This panel closes the hollow side tower of a household appliance and carries its keys and a sensor. Origin: the tower's inner face; u across, v up, w outward. The opening is an arch, 219 mm wide at v = −26, with its top at v = 81 and its sill, 225 mm wide, at v = −141, narrowing 0.6° inward. The outer face to continue peaks at w = 50.5, v = −123, with radii of 600 mm across and 3,200 mm up; its foot slopes in at 30° through w = 29.5, v = −144. Posts for 2.9 mm screws end at w = 19, u = ±84, v = 23 and −92. It carries, by (u, v, w) of their screws, a window (±41, 0, 28), a receiver board (±18, −19, 36) and a key board (±36, 38, 33). On that board lies a 60 x 20 x 7.5 mm keypad with 12 mm keys at u = −20, 0, 20 and a 3 mm lamp at u = 10. A buzzer sits behind (60, −106). Make 40,000 a year.

The panel is a visible face that also locates three things behind it, so one injection moulding in ABS does both jobs. The skin is 2.5 mm thick and follows the tower's crown. A thin rim reaches 7 mm in from the face and enters the arch with 0.3 mm of play, which centres the panel.

The tower's posts end 22 to 25 mm behind the face. Deep cups therefore run down to them, 9.4 mm across at the foot, with a 2.5 mm floor under each screw head. The screws are driven from outside.

Slim posts with 2.3 mm pilots reach to each board and to the window, at their own depths. A frame inside the skin ends at w = 40.5, level with the top of the keypad's edge, and traps it on the board without squeezing it, so the keypad needs no screws. The key holes are 12.8 mm and the lamp's hole 3.8 mm, which leaves 0.4 mm all round. Seven slots of 2 x 20 mm let the buzzer be heard. Everything draws straight in and out, so the mould needs no slides.

The part in FreeCAD (millimetres):

```python
"""Button cover."""

import math

import FreeCAD as App
import Part
from FreeCAD import Vector

PANEL = 2.5  # skin, and floors of the screw cups
DRAFT = 0.7
PLAY = 0.3
PILOT, CLEAR, POST = 2.3, 3.2, 6  # for 2.9 screws
SCREW_L = 9.5
AXIS_Z = 340
DRUM_END = 209
GAP = 3
TOWER_X = DRUM_END + GAP
TOWER_HALF, TOWER_LEAN, ARCH_Z, TOWER_TOP, TOWER_TAPER = 112, 1.5, 314, 425.5, 2
FOOT_Z, FOOT_X, FOOT_ANGLE = 196, 241.5, 30
CROWN_X, CROWN_Z, CROWN_ACROSS, CROWN_UP = 262.5, 217, 600, 3200
FIT_DRAFT = 0.6
POST_W = 19
COVER_SCREWS, CUP_D, CUP_BORE = [(u, v) for u in (-84, 84) for v in (23, -92)], 9.4, 6.4
WINDOW_W = (4, 28)
WINDOW_EARS = 41
SENSOR_SCREWS = [(-18, 0), (18, 0)]
SENSOR_V = -19
SENSOR_W = 36
KEY_V = 38
KEY_PITCH = 20
KEY_D = 12
KEYPAD = (60, 20)
KEYPAD_H = 7.5
BUTTON_W = 33
LAMP_U, LAMP_D = KEY_PITCH / 2, 3
BUTTON_SHIFT = -8
BUTTON_SCREWS = [(-28, 0), (44, 0)]
MAIN_AT = (10, -105, 10)
SOUNDER_AT, GRILLE_SLOT, GRILLE_PITCH, GRILLE_SLOTS = (50, -1), (2, 20), 4.5, 7  # the buzzer, from the middle of its board at MAIN_AT, and its grille in the cover


def tan(degrees):
    return math.tan(math.radians(degrees))


WINDOW_POSTS = [(-WINDOW_EARS, 0), (WINDOW_EARS, 0)]
SENSOR_POSTS = [(u, SENSOR_V + v) for u, v in SENSOR_SCREWS]
BUTTON_POSTS = [(BUTTON_SHIFT + u, KEY_V + v) for u, v in BUTTON_SCREWS]
KEYS = [(k * KEY_PITCH, 0) for k in (-1, 0, 1)]


def taper(u, v, d, z0, z1, draft=DRAFT):
    """A round boss or pin, d across at z0, that widens by draft a side on its way to z1."""
    base, length = Vector(u, v, z0), z1 - z0
    if draft:
        return Part.makeCone(d / 2, d / 2 + length * tan(draft), length, base)
    return Part.makeCylinder(d / 2, length, base)


def rounded(u, v, w, h, r, z):
    """A rectangular outline at height z, w by h with corners r."""
    corners = ((1, 1, 0), (-1, 1, 90), (-1, -1, 180), (1, -1, 270))
    arcs = [
        Part.makeCircle(r, Vector(u + su * (w / 2 - r), v + sv * (h / 2 - r), z), Vector(0, 0, 1), a, a + 90)
        for su, sv, a in corners
    ]
    edges = []
    for arc, following in zip(arcs, arcs[1:] + arcs[:1]):
        edges += [arc, Part.makeLine(arc.Vertexes[-1].Point, following.Vertexes[0].Point)]
    return Part.Wire(edges)


def pad(u, v, w, h, z0, z1, r, draft=DRAFT):
    """A rib or pocket, w by h with corners r at z0, that widens by draft a side on its way to z1."""
    outline = rounded(u, v, w, h, r, z0)
    if draft:
        grow = (z1 - z0) * tan(draft)
        return Part.makeLoft([outline, rounded(u, v, w + 2 * grow, h + 2 * grow, r + grow, z1)], True, True)
    return Part.Face(outline).extrude(Vector(0, 0, z1 - z0))


def pilot(u, v, d, z0, z1):
    """A cored hole for a thread-forming screw, d across at its mouth z0."""
    return taper(u, v, d, z0, z1, -0.55)


def tower_half(z):
    return TOWER_HALF + (ARCH_Z - z) * tan(TOWER_LEAN)


def beyond_crown(inset):
    """All that lies outside a tower's crowned face and its tucked-in foot, in the tower's frame."""
    crown, low, high = CROWN_X - TOWER_X - inset, CROWN_Z - AXIS_Z, 120
    start, middle, end = [Vector(0, v, crown - (v - low) ** 2 / (2 * CROWN_UP)) for v in (low - 60, low, high)]
    arc = Part.Arc(start, middle, end).toShape()
    sides = Part.makePolygon([end, Vector(0, high, 120), Vector(0, low - 60, 120), start])
    profile = Part.Face(Part.Wire([arc, sides]))
    pivot, along = Vector(0, 0, CROWN_X - TOWER_X - CROWN_ACROSS), Vector(0, 1, 0)
    sector = profile.revolve(pivot, along, 40)
    sector.rotate(pivot, along, -20)
    foot = Part.makeBox(330, 100, 50, Vector(-165, -25, -inset))
    foot.Placement = App.Placement(
        Vector(0, FOOT_Z - AXIS_Z, FOOT_X - TOWER_X), App.Rotation(Vector(1, 0, 0), FOOT_ANGLE)
    )
    return sector.fuse(foot).removeSplitter()


def tower_room(inset, w0=-60, w1=70, draft=FIT_DRAFT):
    """The arch inside a tower, smaller than its outside by inset where the cover closes it."""
    sections = []
    for w in (w0, w1):
        less = inset + (40 - w) * tan(draft)
        top, arch, sill = TOWER_TOP - 44 * tan(TOWER_TAPER) - less - AXIS_Z, ARCH_Z - AXIS_Z, FOOT_Z + less + 0.5 - AXIS_Z
        start, end = Vector(less - TOWER_HALF, arch, w), Vector(TOWER_HALF - less, arch, w)
        arc = Part.Arc(start, Vector(0, top, w), end).toShape()
        half = tower_half(FOOT_Z) - less
        sides = Part.makePolygon([end, Vector(half, sill, w), Vector(-half, sill, w), start])
        sections.append(Part.Wire([arc, sides]))
    return Part.makeLoft(sections, True, True)


keys = True

posts = [(WINDOW_POSTS, WINDOW_W[1]), (SENSOR_POSTS, SENSOR_W), *([(BUTTON_POSTS, BUTTON_W)] if keys else [])]
bosses = [taper(u, v, POST - 0.5, w, 60) for spots, w in posts for u, v in spots]
bosses += [taper(u, v, CUP_D, POST_W, 60) for u, v in COVER_SCREWS]

hollow = tower_room(PANEL + PLAY + 1.8, draft=-FIT_DRAFT).cut(bosses)
if keys:
    # frame that holds the keypad on its board
    frame = pad(0, KEY_V, *KEYPAD, BUTTON_W + KEYPAD_H, 60, 4)
    frame = frame.cut(pad(0, KEY_V, KEYPAD[0] - 3, KEYPAD[1] - 3, BUTTON_W, 60, 2.5, -DRAFT))
    hollow = hollow.cut(frame)
hollow = hollow.cut(beyond_crown(PANEL))

panel = tower_room(PANEL + PLAY, 0).common(beyond_crown(7))
panel = panel.fuse(bosses).removeSplitter()
panel = panel.cut(beyond_crown(0))
panel = panel.cut(hollow).removeSplitter()

holes = []
for u, v in COVER_SCREWS:  # screw wells
    holes.append(taper(u, v, CUP_BORE, POST_W + PANEL, 60))
    holes.append(taper(u, v, CLEAR, POST_W - 1, 30, 0))
for spots, w in posts:
    for u, v in spots:
        holes.append(pilot(u, v, PILOT, w, max(w, SENSOR_W - 1) + SCREW_L - 0.7))
if keys:
    for spots, d in ((KEYS, KEY_D), ([(LAMP_U, 0)], LAMP_D)):
        for u, v in spots:
            holes.append(taper(u, KEY_V + v, d + 0.8, BUTTON_W + KEYPAD_H + 1, 60, 0))
    for k in range(GRILLE_SLOTS):
        u = MAIN_AT[0] + SOUNDER_AT[0] + (k - (GRILLE_SLOTS - 1) / 2) * GRILLE_PITCH
        holes.append(pad(u, MAIN_AT[1] + SOUNDER_AT[1], *GRILLE_SLOT, SENSOR_W, 60, 0.9, 0))
for hole in holes:
    panel = panel.cut(hole)

result = panel.removeSplitter()
Part.show(result)
```
